On each side of a robot's upper arm a cast face must be covered: one side has a belt drive, the other the cable harness. We want one part for both, 800 a year.

Measure from the elbow joint's axis, down the face's long axis, which leans 6° from the line to the shoulder joint. The face is a long oval, rounded at about 50 mm radius round the joint and again round a point 137 mm down, and about 47 mm to each side between them. M3 threads stand at (across, down): (0, −43), (±41, 35), (±46, 126) and (0, 182). A foam seal lies on the face, 1.5 mm thick, to be squeezed to 1 mm.

The contents stand up to 25 mm above the face: pulleys at 0 and 137.5 mm down, or cable clips between them. Users lean on the cover, knock it in transit and wipe it wet. It comes off for belt changes with an ordinary hex key.

At 800 a year a mould pays, and the oval is symmetrical across the arm, so one cover turned round fits both sides. I mould it in PC-ABS, which takes knocks and paint.

The dome rises 29.5 mm above its rim with a 2.5 mm wall. With the 1 mm seal, that leaves 28 mm over the casting for the 25 mm of contents. The sides lean in by at least 3.7°, which is ample draft.

Each screw sits in a notch that opens to the cover's edge. The notches are drafted and draw straight out of a two-plate mould, and a hex key reaches in from outside. Their seats are 4 mm above the rim, and 1.5 mm walls keep the notches shut off from the inside.

Under each screw a Ø6 pad stands 1 mm below the rim, through the foam. The screw therefore clamps solid plastic on metal, and the seal can't be crushed.

The part in build123d (millimetres):

```python
"""Upper arm cover, drawn in its place on the arm: the origin lies on the elbow joint's axis, in the arm's middle plane.
X runs across the face, Z up its long axis and Y outward; the cast face lies at y = 59.5 and the cover's rim at 60.5."""

import functools
import math
from bisect import bisect
from itertools import accumulate
from typing import NamedTuple
from build123d import *

X, Y, Z = Vector(1, 0, 0), Vector(0, 1, 0), Vector(0, 0, 1)
DRAFT = 1.3
COVER_WALL = 2.5
GASKET = 1
POD_ROWS = [(-137, -52, 52, 90, 7, 7), (-112, -51, 51, 90, 7, 7), (-75, -48, 48, 90, 7, 7), (-40, -48, 48, 90, 7, 7), (0, -50, 50, 90, 7, 7)]
ARM_GAP = 47.5
ARM_CHEEK = 12
POD_SCREWS = [(0, 43, 90), (41, -35, 0), (46, -126, 0), (0, -182, 270), (-46, -126, 180), (-41, -35, 180)]


def rod(d, start, way, length):
    return Solid.make_cylinder(d / 2, length, Plane(Vector(start), z_dir=way))


def slab(x0, x1, y0, y1, z0, z1):
    (x0, x1), (y0, y1), (z0, z1) = sorted((x0, x1)), sorted((y0, y1)), sorted((z0, z1))
    return Solid.make_box(x1 - x0, y1 - y0, z1 - z0, Plane((x0, y0, z0)))


UPRIGHT = (Z, X)


def quarter(r, w, n, over, lean):
    """Points (extent, y) from the parting to the widest line: a superellipse with draft, cut `over` from a barrel's axis."""
    points = []
    for k in range(301):
        t = math.pi / 2 * (1 - math.cos(math.pi * k / 300)) / 2
        y = w * math.sin(t) ** (2 / n)
        reach = (r - lean * y) * max(math.cos(t), 0) ** (2 / n) * (k < 300)
        if reach <= over:
            return points + [(0, last[1] + (y - last[1]) * (last[0] - over) / (last[0] - reach))]
        points.append((math.sqrt(reach ** 2 - over ** 2), y))
        last = reach, y


def between(rows, a):
    """The row at a, on curves that pass through the given rows and never overshoot them."""
    steps = [q[0] - p[0] for p, q in zip(rows, rows[1:])]
    rates = [[(v - u) / h for u, v in zip(p, q)] for p, q, h in zip(rows, rows[1:], steps)]
    level = [1] + [0] * (len(rows[0]) - 1)
    slopes = [level, *([2 * p * q / (p + q) if p * q > 0 else 0 for p, q in zip(a_, b_)] for a_, b_ in zip(rates, rates[1:])), level]
    k = min(max(bisect([r[0] for r in rows], a) - 1, 0), len(steps) - 1)
    t, h = (a - rows[k][0]) / steps[k], steps[k]
    return [(1 + 2 * t) * (1 - t) ** 2 * u + t * (1 - t) ** 2 * h * p + t * t * (3 - 2 * t) * v + t * t * (t - 1) * h * q for u, v, p, q in zip(rows[k], rows[k + 1], slopes[k], slopes[k + 1])]


def sculpt(rows, ways, wall=0.0, barrels=(False, False), tip=0.45, draft=DRAFT, step=11):
    """A smooth body, symmetric about XZ. An end that is a barrel closes round its row, about Y. With wall: the room inside."""
    rows = [(*r[:6], r[6] if len(r) > 6 else (r[1] + r[2]) / 2) for r in rows]
    lean, stations = math.tan(math.radians(draft)), []
    for k in range(121):
        a = rows[0][0] + (rows[-1][0] - rows[0][0]) * k / 120
        row, near = between(rows, a), [between(rows, min(max(a + e, rows[0][0]), rows[-1][0])) for e in (-1, 1)]
        inset = [wall * math.hypot(1, (near[1][i] - near[0][i]) / (near[1][0] - near[0][0])) for i in (1, 2, 3)]
        stations.append((a, row[1] + inset[0], row[2] - inset[1], row[3] - inset[2], *row[4:], 0))
    for end, way in ((0, -1), (-1, 1)):
        if barrels[end]:
            a, low, high, w, n = stations[end][:5]
            last = ((high - low) / 2 - lean * tip * w) * (1 - tip ** n) ** (1 / n)
            more = [(a + way * (over := last * math.sin(math.pi / 2 * (1 - (1 - k / 80) ** 1.5))), *stations[end][1:7], over) for k in range(1, 81)]
            stations = more[::-1] + stations if way < 0 else stations + more
    halves = [[quarter(abs(s[i] - s[6]), s[3], s[i + 3], s[7], lean) for i in (1, 2)] for s in stations]
    keys = [(s[0], s[6] - low[0][0], s[6] + high[0][0], low[-1][1]) for s, (low, high) in zip(stations, halves)]
    run = [0, *accumulate(math.hypot(q[0] - p[0], max(abs(v - u) for u, v in zip(p[1:], q[1:]))) for p, q in zip(keys, keys[1:]))]
    count, wires = max(round(run[-1] / step), 12), []
    for k in range(count + 1):
        i = min(bisect(run, run[-1] * k / count) - 1, len(run) - 2)
        t = (run[-1] * k / count - run[i]) / (run[i + 1] - run[i])
        s = [u + (v - u) * t for u, v in zip(stations[i], stations[i + 1])]
        low, high = (quarter(abs(s[j] - s[6]), s[3], s[j + 3], s[7], lean) for j in (1, 2))
        fine = [(s[6] - u, y) for u, y in low] + [(s[6] + u, y) for u, y in high[-2::-1]]
        arc = [0, *accumulate(math.dist(p, q) for p, q in zip(fine, fine[1:]))]
        spots = [(bisect(arc, d := arc[-1] * j / 18) - 1, d) for j in range(1, 18)]
        points = [fine[0], *(tuple(u + (v - u) * (d - arc[j]) / (arc[j + 1] - arc[j]) for u, v in zip(fine[j], fine[j + 1])) for j, d in spots), fine[-1]]
        slants = [lean * abs(s[j] - s[6]) / half[0][0] for j, half in ((1, low), (2, high))]
        wires.append(Wire([Edge.make_spline([ways[0] * s[0] + ways[1] * u + Y * (side * y) for u, y in points],
                                            [(ways[1] * slant + Y * (side * way)).normalized() * (arc[-1] / 18) for slant, way in zip(slants, (1, -1))],
                                            parameters=list(range(19)), scale=False) for side in (1, -1)]))
    return Solid.make_loft(wires)


ARM_FACE = ARM_GAP + ARM_CHEEK


@functools.cache
def pod_body(wall=0.0):
    return sculpt(POD_ROWS, UPRIGHT, wall, (True, True), draft=0.8)


NOTCH, NOTCH_WALL, COVER_HOLE, COVER_PAD = 6.4, 1.5, 3.4, 6
SEATS = {"shoulder": 4, "upper arm": 4, "elbow": 4, "forearm": 3}


class Shell(NamedTuple):
    """A moulded cover, on the plane of its rim: the outside, the room in it, and its screws."""
    plane: Plane
    outside: Solid
    room: Solid
    screws: list  # u, v, the way that the notch opens
    seat: float  # height of the screws' seats over the rim


def notch(shell, screw, width, start):
    """A drafted slot round a screw, open to the cover's edge."""
    wires = []
    for h in (start, 45):
        r = width / 2 + (h - shell.seat) * math.tan(math.radians(1))
        wires.append(Wire([Edge.make_three_point_arc((0, r, h), (-r, 0, h), (0, -r, h)), *Wire.make_polygon([(0, -r, h), (24, -r - 1, h), (24, r + 1, h), (0, r, h)], close=False).edges()]))
    return shell.plane * Pos(*screw[:2]) * Rot(0, 0, screw[2]) * Solid.make_loft(wires, ruled=True)


def notched(shell):
    return shell.outside.cut(*(notch(shell, s, NOTCH, shell.seat) for s in shell.screws))


def bossed(shell):
    return max(shell.room.cut(*(notch(shell, s, NOTCH + 2 * NOTCH_WALL, -2) for s in shell.screws)).solids(), key=lambda s: s.volume)


def screw_pads(shell):
    """They stand through the gasket on the casting, so that the screws clamp solid plastic."""
    return [shell.plane * rod(COVER_PAD, (*s[:2], -GASKET), Z, GASKET) for s in shell.screws]


def screw_holes(shell, over=0.01):
    return [shell.plane * rod(COVER_HOLE, (*s[:2], -GASKET - 1), Z, shell.seat + GASKET + 1 + over) for s in shell.screws]


def side_plane(side, y):
    return Plane((0, side * y, 0), x_dir=X, z_dir=Y * side)


def on_side(screws, side):
    return [(x, -side * z, -side * angle) for x, z, angle in screws]


@functools.cache
def arm_shell():
    rim = ARM_FACE + GASKET
    return Shell(side_plane(1, rim), pod_body() & slab(-99, 99, rim, 99, -250, 99), pod_body(COVER_WALL) & slab(-99, 99, rim - 1, 99, -250, 99), on_side(POD_SCREWS, 1), SEATS["upper arm"])


def moulded(shell):
    with BuildPart() as cover:
        add(notched(shell), clean=False)
        add(bossed(shell), mode=Mode.SUBTRACT, clean=False)
        add(screw_pads(shell), clean=False)
        add(screw_holes(shell), mode=Mode.SUBTRACT, clean=False)
    return cover.part


@functools.cache
def make_upper_arm_cover():
    return moulded(arm_shell())


result = make_upper_arm_cover()
```
